- Left wall of a drawer in a book press's stand; two drawers a press, so 120 a year.
- Datum: the drawer's underside, its outer left face and the front board's inner face.
- Front board: two sockets, 12 mm deep. At the floor they reach 11 in from the left face and span heights 4.9 to 47.35 and 51.15 to 93.6; all flanks, the inner one too, close in 8° toward the mouth. Floor corners are rounded 3.5.
- Back board: 12 thick, starting 270 behind the datum. Like sockets right through it, 23.9 to 52.35 and 60.15 to 88.6 high at the rear.
- Bottom: a 6 mm sheet, 10 above the underside, its edge 7.5 in from the left face. It slides in from behind.
- The case opening is 100 high.
- Loads with 5 kg of cloth, two thirds out: 50 N up from the front rail, 17 N down at the rear top edge.
- Humidity 35 to 65%.

The sockets set the thickness at 11 mm, and pine carries these loads easily. A height of 98.5 mm leaves 1.5 mm in the opening; the board swells about 1.2 mm over the year, so the drawer should not jam.

Each end has two wide tails, 12 mm long, as thick as the board at their tips. Their slope suits a stock dovetail cutter, and it locks them against the pull on the drawer's front. The inner edges are rounded 3.5 mm to bed in the routed sockets.

The groove for the bottom is 4 mm deep and leaves 7 mm of wall. It is 6.5 mm high, so the 6 mm sheet slides, and it runs the whole length so that the cutter passes straight through and the sheet can enter from behind. Ten millimetres of wood below it carry the cloth. The wall is left bare.

The part in FreeCAD (millimetres):

```python
"""Left drawer side."""

import math

import FreeCAD as App
import Part
from FreeCAD import Vector

OPENING_H = 100
SLIP = 0.5  # play of what is pushed in dry
HEADROOM = 1.5
DRAWER_H = OPENING_H - HEADROOM
FRONT_T = 18
WALL_T = 11
DRAWER_L, BACK_T = 300, 12
TAIL_L, TAIL_ANGLE, PIN, HALF_PIN = BACK_T, 8, 4, 5  # lap dovetails: two wide tails between narrow pins
TAIL_R, BACK_PIN = 3.5, 8  # the tails' inner edges are rounded to bed in their sockets
WALL_L = DRAWER_L - FRONT_T + TAIL_L
BOTTOM_T, BOTTOM_Z, BOTTOM_IN = 6, 10, 4
BACK_Z, BACK_TOP = BOTTOM_Z + BOTTOM_T, DRAWER_H - 2  # air escapes over the back


def two_tails(low, high, half_pin, pin):
    """Lower and upper edge of each tail, at its wide end."""
    middle = (low + high) / 2
    return [(low + half_pin, middle - pin / 2), (middle + pin / 2, high - half_pin)]


FRONT_TAILS, BACK_TAILS = two_tails(0, DRAWER_H, HALF_PIN, PIN), two_tails(BACK_Z, BACK_TOP, BACK_PIN, BACK_PIN)


def prism(points, direction):
    """A closed polygon, extruded."""
    return Part.Face(Part.makePolygon(points + points[:1])).extrude(direction)


def dovetails(tails):
    """The tails at a corner, up to the drawer's outer face x = 0; they widen from y = 0 toward -Y."""
    narrowing = TAIL_L * math.tan(math.radians(TAIL_ANGLE))
    round_x = TAIL_R - WALL_T  # axis of the rounded edges
    parts = []
    for z0, z1 in tails:
        low, high = z0 + TAIL_R, z1 - TAIL_R
        parts.append(
            prism(
                [
                    Vector(-WALL_T, -TAIL_L, low),
                    Vector(narrowing - WALL_T, 0, low),
                    Vector(0, 0, low),
                    Vector(0, -TAIL_L, low),
                ],
                Vector(0, 0, high - low),
            )
        )
        parts.append(
            prism(
                [
                    Vector(round_x, -TAIL_L, z0),
                    Vector(round_x, 0, z0 + narrowing),
                    Vector(round_x, 0, z1 - narrowing),
                    Vector(round_x, -TAIL_L, z1),
                ],
                Vector(-round_x, 0, 0),
            )
        )
        for z in (low, high):
            parts.append(
                Part.makeCone(TAIL_R, TAIL_R - narrowing, TAIL_L, Vector(round_x, -TAIL_L, z), Vector(0, 1, 0))
            )
    return parts[0].multiFuse(parts[1:]).removeSplitter()


def make_right_drawer_side():
    """The inner face is x = 0; the front is toward -Y, with the front board's inner face at y = -135."""
    base = WALL_L / 2 - TAIL_L
    front = dovetails(FRONT_TAILS).translated(Vector(WALL_T, -base, 0))
    back = dovetails(BACK_TAILS).mirror(Vector(0, 0, 0), Vector(0, 1, 0)).translated(Vector(WALL_T, base, 0))
    groove = Part.makeBox(2 * BOTTOM_IN, WALL_L, BOTTOM_T + SLIP, Vector(-BOTTOM_IN, -WALL_L / 2, BOTTOM_Z))
    wall = Part.makeBox(WALL_T, 2 * base, DRAWER_H, Vector(0, -base, 0))
    return wall.fuse(front).fuse(back).removeSplitter().cut(groove).removeSplitter()


result = make_right_drawer_side().mirror(Vector(0, 0, 0), Vector(1, 0, 0))
Part.show(result)
```
